A switch tray slides into a rack and must lock by itself, and a thumb frees it. This part does so on the left side. Measure outward from the inner face of the tray's 1.5 mm wall, back from the tray's front, and up from 11 mm above its underside. Two M3 studs stand on the wall at 46 and 56 back, 5 up. The wall has an opening 7.8 to 21.8 back and 9 to 14 up. Outside it, the rack's column lies 2.5 to 4.5 outward, with a window 8 to 22 back and 6 to 24 up. The tray's front plate is open from -0.5 to 13.5 up. When the tray is drawn out, the edge of a front post, 2.5 outward, passes over whatever sticks out in front. Behind that edge the post's lip slopes away at 20 degrees to the tray's travel, to 7.6 outward. Release should take a few newtons. Build 500 a year, for dry rooms.

One piece of 0.6 mm stainless spring steel serves as spring, bolt and thumb tab. It is laser cut and bent with simple tools in a press, with bends at four times the thickness so that they don't crack.

A leaf 10 wide lies along the wall, held by the two studs. Its upper edge folds outward into a fin that passes through the wall and fills the column's 2 mm. The fin's front end is square, so it locks with 0.8 mm of play; its rear part slopes and rides over the column on the way in.

In front, the leaf bends outward by 25 degrees from its own line and carries a tab 11 long and 18 high. The slant lets the post press the latch in as the tray goes in; on the way out the post's own sloping lip does so. Taken as a plain strip, the leaf needs about 3 N at the tab to draw the fin back by 2 mm, with a stress near 270 MPa, so it springs back fully.

The part in FreeCAD (millimetres):

```python
"""Left latch. A leaf on the tray's wall, with a fin that catches in a window of the column."""

import math

import FreeCAD as App
import Part
from FreeCAD import Vector

FRONT_Y = 195
WINDOW_Y = 7
END_PLAY = 0.8
TRAY_Y = FRONT_Y - 1
LEAF = 0.6
LEAF_R = 2.4
LATCH_W = 10
LATCH_STUDS = (46, 56)
THUMB_Y, THUMB, THUMB_FLARE = -2, (13, 18), 25  # the tab slants, and rides over the post
FIN_Y, FIN_L, FIN_OUT = FRONT_Y + WINDOW_Y + END_PLAY - TRAY_Y, 12, 4.5


def prism(points, direction):
    """Extrudes the closed outline through the points."""
    return Part.Face(Part.makePolygon(points + points[:1])).extrude(direction)


def bend(body, inside, outside):
    """Rounds the two edges of a sheet's bend, each given by its midpoint."""
    for point, radius in ((inside, LEAF_R), (outside, LEAF_R + LEAF)):
        edge = min(body.Edges, key=lambda e: e.CenterOfMass.distanceToPoint(point))
        body = body.makeFillet(radius, [edge])
    return body


flare = math.radians(THUMB_FLARE)
crest = LATCH_W + LEAF_R + LEAF
tip = Vector(-LEAF + THUMB[0] * math.sin(flare), THUMB_Y - THUMB[0] * math.cos(flare), 0)
inner_y = THUMB_Y + LEAF * math.tan(flare / 2)

leaf = prism(
    [
        Vector(-LEAF, LATCH_STUDS[1] + 5, 0),
        Vector(-LEAF, THUMB_Y, 0),
        tip,
        tip + Vector(LEAF * math.cos(flare), LEAF * math.sin(flare), 0),
        Vector(0, inner_y, 0),
        Vector(0, LATCH_STUDS[1] + 5, 0),
    ],
    Vector(0, 0, LATCH_W),
)
leaf = bend(leaf, Vector(0, inner_y, LATCH_W / 2), Vector(-LEAF, THUMB_Y, LATCH_W / 2))

# thumb tab
tab = Part.makeBox(LEAF, THUMB[0] - 2, THUMB[1])
tab.Placement = App.Placement(tip, App.Rotation(Vector(0, 0, 1), THUMB_FLARE))

fin = prism(
    [
        Vector(FIN_OUT, FIN_Y, crest),
        Vector(-LEAF, FIN_Y, crest),
        Vector(-LEAF, FIN_Y, 0),
        Vector(0, FIN_Y, 0),
        Vector(0, FIN_Y, crest - LEAF),
        Vector(FIN_OUT, FIN_Y, crest - LEAF),
    ],
    Vector(0, FIN_L, 0),
)
fin = bend(
    fin,
    Vector(0, FIN_Y + FIN_L / 2, crest - LEAF),
    Vector(-LEAF, FIN_Y + FIN_L / 2, crest),
)

# lead-in
lead_in = prism(
    [
        Vector(FIN_OUT, FIN_Y + 2, 0),
        Vector(FIN_OUT, FIN_Y + FIN_L, 0),
        Vector(LEAF_R + 0.1, FIN_Y + FIN_L, 0),
    ],
    Vector(0, 0, crest),
)

studs = [
    Part.makeCylinder(3.2 / 2, LEAF, Vector(-LEAF, y, LATCH_W / 2), Vector(1, 0, 0))
    for y in LATCH_STUDS
]

latch = leaf.fuse([tab, fin]).cut([lead_in] + studs).removeSplitter()

result = latch.mirror(Vector(0, 0, 0), Vector(1, 0, 0))
Part.show(result)
```
